Staff draw a 13.4 kg battery out of a robot by a handle on its end face. The same piece must hold the battery home, and must stop anyone from pushing it in the wrong way round.

The datum is the middle of the end face's four M4 studs, which are 44 mm apart across, 34 mm apart in height and 12 mm long. The battery is 80 mm wide and its well 82 mm. Beside the well, flush with the battery's end face, are two flanges with M5 threads, 62 mm to each side of the datum and 23 mm above it. They take hand screws with heads 20 mm across. The battery can shift a little in its well.

A closed cover leaves 50 mm behind the end face up to 10 mm above the datum, and 1 mm less for each millimetre higher. Allow for a 150 N pull, by hand and without gloves. 200 a year, indoors.

Handle, base plate and clamping wings point in three directions, and 200 a year will not carry a mould. Printed in PA12 powder, they are one piece with no assembly.

The handle is a closed loop, 104 mm wide and 46 mm deep, so it fits under the cover. Its opening of 86 x 28 mm takes four fingers, and the edges are rounded by 3 mm. The bar is 9 x 14 mm; at 150 N it bends to about 10 MPa, a fraction of what PA12 bears.

The 8 mm plate has 13 mm counterbores over the studs, with 4 mm left under the nuts. Two wings reach out to the flanges, 144 mm over all. As they are wider than the well, the battery cannot go in with this end first. Their holes are slots, 7.6 mm across and 6.6 mm high. The well lets the battery sit 1 mm to one side, and round 6.6 mm holes would allow an M5 screw only 0.8 mm, which is 0.2 mm short. The slots allow 1.3 mm, so the screw still finds its thread.

The model, in build123d:

```python
"""Battery pull. The origin is the middle of the studs, on the battery's end face; x runs across, y up and z out of that face. PULL_Z and HOLD_Z are heights above the ground."""

from build123d import *

CLEAR = {3: 3.4, 4: 4.5, 5: 5.5, 6: 6.6, 8: 9}
PULL_Z, PULL_W, PULL_L, PULL_H, PULL_BAR = 199, 104, 46, 14, 9  # wider than the well, so that the battery goes in one way round only
PULL_PLATE_W, PULL_PLATE_H, PULL_PLATE_T, PULL_FLOOR = 64, 50, 8, 4
HOLD_Y = 62
HOLD_Z = 222
HOLD_EYE = 10
PULL_STUDS = [(y, PULL_Z + dz) for y in (-22, 22) for dz in (-17, 17)]

half, eye = PULL_PLATE_H / 2, HOLD_Z - PULL_Z
wing = [(PULL_PLATE_W / 2, -half), (HOLD_Y + HOLD_EYE, eye - HOLD_EYE), (HOLD_Y + HOLD_EYE, eye + HOLD_EYE), (HOLD_Y - HOLD_EYE, eye + HOLD_EYE), (PULL_PLATE_W / 2, half)]
with BuildPart() as pull:
    with BuildSketch(Plane.XZ):
        with Locations((0, PULL_L / 2)):
            RectangleRounded(PULL_W, PULL_L, PULL_BAR + 3)
            RectangleRounded(PULL_W - 2 * PULL_BAR, PULL_L - 2 * PULL_BAR, 6, mode=Mode.SUBTRACT)
    extrude(amount=PULL_H / 2, both=True)
    fillet(pull.edges().filter_by(Plane.XZ), 3)
    with BuildSketch() as plate:
        Polygon(*wing, *[(-y, z) for y, z in reversed(wing)], align=None)
        fillet(plate.vertices(), 6)
        with Locations((-HOLD_Y, eye), (HOLD_Y, eye)):  # oversize and longer across, for the battery's play of 1 to each side in its well
            SlotOverall(CLEAR[6] + 1, CLEAR[6], mode=Mode.SUBTRACT)
    extrude(amount=PULL_PLATE_T)
    with Locations(*[(y, z - PULL_Z, PULL_PLATE_T) for y, z in PULL_STUDS]):
        CounterBoreHole(CLEAR[4] / 2, 6.5, PULL_PLATE_T - PULL_FLOOR)

result = pull.part
```
